Turning this part clamps the cable in a gland. Datum is the top of the gland body's hexagon. The body's male thread, 45 x 3 trapezoidal with a 43 mm root, runs from there to +22.3.

Sixteen plastic fingers stand above it, their tips at +45.7 and Ø43 outside. This part must start on the thread with the tips still straight, then push them in evenly by up to 6.7 mm; closed, they form a ring of about Ø29.7. Small cables need more radial force than large ones. With no cable fitted, it must stop on the fingers before it reaches the hexagon.

Cables up to 28 mm pass through. It is turned by hand, then by adjustable spanner to 6 Nm. Outdoors, -25 to +55 °C, glow wire 960 °C. Yearly need: 100,000.

The fingers need a ramp that changes along its length. Mine starts 31 mm above the foot, so it meets the tips with 8 mm of thread already overlapping. It is crowned to a 25 mm radius and rises at 31 degrees to the level at first, then up to 52 degrees. The steep end turns more of the thread's pull into radial force, where small cables clamp.

It ends at Ø29.6 in a stop face around the 28.4 mm hole. The closed tips land there after about 6.5 mm of travel, with the foot still 8 mm above the hexagon.

I injection mould it in PA6 V0; an unscrewing core forms thread, ramp and stop face. The hexagon is 49 mm across flats, leaving 2 mm over the thread at the foot. For the hand, five flutes, 0.4 mm deep, lie on each side of every corner. They run out toward the dome, so the cavity draws off straight.

The model, in CadQuery:

```python
"""Cap nut. Z = 0 is its foot, which stays 8 mm above the body's hexagon when the fingers are closed."""

from math import cos, hypot, radians, tan
import cadquery as cq

DRAFT = 0.6
SLOPE = tan(radians(DRAFT))
LEAD_IN = 0.8
THREAD_LEAD = 0.4
PLAY = 0.2
CABLE_MAX = 28
THREAD_D = 45
THREAD_ROOT_D = 43
SEAL_BORE = CABLE_MAX + 2 * PLAY
CAP_AF, CAP_CORNER_D, CAP_H = 49, 54.5, 40
CAP_HEX_H, DOME_Z = 26, 28.5
DOME_D, DOME_TOP_D = 48.5, 39
CAP_HOLE_D, CAP_HOLE_R = SEAL_BORE, 0.7
CAP_HOLE_Z = 37
CAP_THREAD_L, CAP_BORE = 26, THREAD_ROOT_D + PLAY
RAMP_Z, RAMP_R = 31, 25  # crowned ramp: flat where large cables clamp, steep where small ones do
RAMP_END_D = 29.6  # it ends at a stop face for the closed finger tips
FLUTES, FLUTE_PITCH, FLUTE_GROUPS_APART = 5, 1.5, 15.6
FLUTE_R, FLUTE_DEPTH, FLUTE_Z, FLUTE_RUN_OUT = 0.5, 0.4, 2.5, 1.5

# The dome starts at the draft angle and ends at the top face
dome_w, dome_h = (DOME_D - DOME_TOP_D) / 2, CAP_H - DOME_Z
dome_r = (dome_w**2 + dome_h**2) * hypot(1, SLOPE) / (2 * (dome_w - SLOPE * dome_h))

flute = (
    cq.Workplane("XZ")
    .polyline([
        (0, FLUTE_Z), (FLUTE_R, FLUTE_Z + FLUTE_RUN_OUT),
        (FLUTE_R + SLOPE * (CAP_H - FLUTE_Z), CAP_H), (0, CAP_H),
    ])
    .close()
    .revolve(360, (0, 0, 0), (0, 1, 0))
)

cap = (
    cq.Workplane("XZ")
    .moveTo(CAP_BORE / 2, RAMP_Z)
    .lineTo(THREAD_D / 2, CAP_THREAD_L)
    .lineTo(THREAD_D / 2, THREAD_LEAD)
    .lineTo((THREAD_D + LEAD_IN) / 2, 0)
    .lineTo(CAP_CORNER_D / 2, 0)
    .lineTo(CAP_CORNER_D / 2 - SLOPE * CAP_HEX_H, CAP_HEX_H)
    .lineTo(DOME_D / 2, DOME_Z)
    .radiusArc((DOME_TOP_D / 2, CAP_H), -dome_r)  # dome
    .lineTo((CAP_HOLE_D + PLAY) / 2, CAP_H)
    .lineTo(CAP_HOLE_D / 2, CAP_HOLE_Z)
    .lineTo(RAMP_END_D / 2, CAP_HOLE_Z)
    .radiusArc((CAP_BORE / 2, RAMP_Z), -RAMP_R)  # ramp
    .close()
    .revolve(360, (0, 0, 0), (0, 1, 0))
)
cap = cap.faces(">Z").edges(cq.selectors.RadiusNthSelector(0)).fillet(CAP_HOLE_R)
cap = cap.intersect(
    cq.Workplane("XY").polygon(6, CAP_AF / cos(radians(30))).extrude(CAP_H, taper=DRAFT)
)

# Grip flutes on both sides of each corner
flutes = (
    cq.Workplane("XY")
    .pushPoints([
        (CAP_AF / 2 + FLUTE_R - FLUTE_DEPTH,
         side * FLUTE_GROUPS_APART / 2 + (i - (FLUTES - 1) / 2) * FLUTE_PITCH)
        for side in (-1, 1) for i in range(FLUTES)
    ])
    .eachpoint(flute.val(), useLocalCoordinates=True)
)
for angle in range(30, 390, 60):
    cap = cap.cut(flutes.rotate((0, 0, 0), (0, 0, 1), angle))

result = cap
```
